- Moving table of an orbital shaker. It carries a flask holder, or other ware on a rubber mat.
- Motion: a circle of 5 mm radius without spin, up to 500 rpm (13.7 m/s²). Each moving kilogram adds to the shaking force.
- Datum: centre of the top face, z=0.
- Four 12 mm posts with M4 threads support it from below at (±95,±65) mm.
- The holder, 289 x 257 mm, is held by M5 thumbscrews at (±130,±115). It seats on hard stops at z=3 mm.
- The housing's roof lies at z=-30.5, with screw heads up to z=-27.5. Open collars round the posts end at z=-18.5; drips and straight probes from the side must not get into them.
- Load: 5 kg plus 0.8 kg of holder, so 5.8 x 13.7 = 79 N sideways.
- Room: 310 x 280 mm.
- Wiped with detergent or 70% ethanol.
- 1,500 a year.

Weight matters most, because the whole table is swung round. In 2 mm aluminium the platform weighs about 0.5 kg. Steel of the same thickness would add 1 kg and 13.7 N of turning force.

It is a shallow inverted box, 290 x 258 mm, laser cut and bent from one 5052 blank, then powder coated. That size supports the whole holder.

**Skirt.** All four edges turn down to 21 mm below the top. They stiffen the sheet and also guard the collars: the skirt ends 2.5 mm below the collars' mouths, so a level probe at their height meets the skirt. It still clears the screw heads by 6.5 mm.

**Fixings.** Four 4.5 mm holes take M4 screws into the posts. At the corners, 7.1 mm holes take pressed-in M5 bushes, 5 mm long. These give the thumbscrews more thread than 2 mm of sheet could, and stand 3 mm proud as the holder's stops.

The model, in FreeCAD:

```python
"""Platform."""

from math import sqrt

import FreeCAD as App
import Part
from FreeCAD import Vector

SEAM = 0.2  # between the folded flanges at each corner
M4_CLEAR = 4.5
TABLE_W, TABLE_D, TABLE_H, TABLE_T = 290, 258, 21, 2
STANDOFFS = [(x, y) for y in (-65, 65) for x in (-95, 95)]
BUSH_D = 7.1
CORNERS = [(x, y) for y in (-115, 115) for x in (-130, 130)]


def rod(diameter, low, high, at=((0, 0),)):
    return [Part.makeCylinder(diameter / 2, high - low, Vector(x, y, low)) for x, y in at]


def bent(half, height, length, t, r):
    """A channel of bent sheet with inner radius r, open below and running along X."""
    start = -length / 2
    flat = half - r - t  # where the bends begin
    axis = -r - t

    def line(y1, z1, y2, z2):
        return Part.LineSegment(Vector(start, y1, z1), Vector(start, y2, z2)).toShape()

    def bend(side, radius, upward):
        low = Vector(start, side * (flat + radius), axis)
        middle = Vector(start, side * (flat + radius / sqrt(2)), axis + radius / sqrt(2))
        high = Vector(start, side * flat, axis + radius)
        ends = (low, middle, high) if upward else (high, middle, low)
        return Part.Arc(*ends).toShape()

    section = Part.Wire([
        line(half, -height, half, axis),
        bend(1, r + t, True),
        line(flat, 0, -flat, 0),
        bend(-1, r + t, False),
        line(-half, axis, -half, -height),
        line(-half, -height, -half + t, -height),
        line(-half + t, -height, -half + t, axis),
        bend(-1, r, True),
        line(-flat, -t, flat, -t),
        bend(1, r, False),
        line(half - t, axis, half - t, -height),
        line(half - t, -height, half, -height),
    ])
    return Part.Face(section).extrude(Vector(length, 0, 0))


def folded(x, y, height, relief, t, r):
    """A folded box: one channel along X, one along Y, and the sides that close its corners."""
    along = bent(y, height, 2 * (x - r - t - SEAM), t, r)
    across = bent(x, height, 2 * (y - r - t - SEAM), t, r)
    across = across.rotated(Vector(0, 0, 0), Vector(0, 0, 1), 90)
    parts = [across]
    reach = x - t - SEAM
    for low in (-y, y - t):
        parts.append(Part.makeBox(2 * reach, t, height - r - t, Vector(-reach, low, -height)))
    for low in (-x, x - t):
        parts.append(Part.makeBox(t, 2 * y, height - relief, Vector(low, -y, -height)))
    return along.multiFuse(parts).removeSplitter()


x, y, relief = TABLE_W / 2, TABLE_D / 2, 2 * TABLE_T + SEAM
platform = folded(x, y, TABLE_H, relief, TABLE_T, TABLE_T)
platform = platform.cut(rod(M4_CLEAR, -TABLE_T, 0, STANDOFFS) + rod(BUSH_D, -TABLE_T, 0, CORNERS))

result = platform
Part.show(result)
```
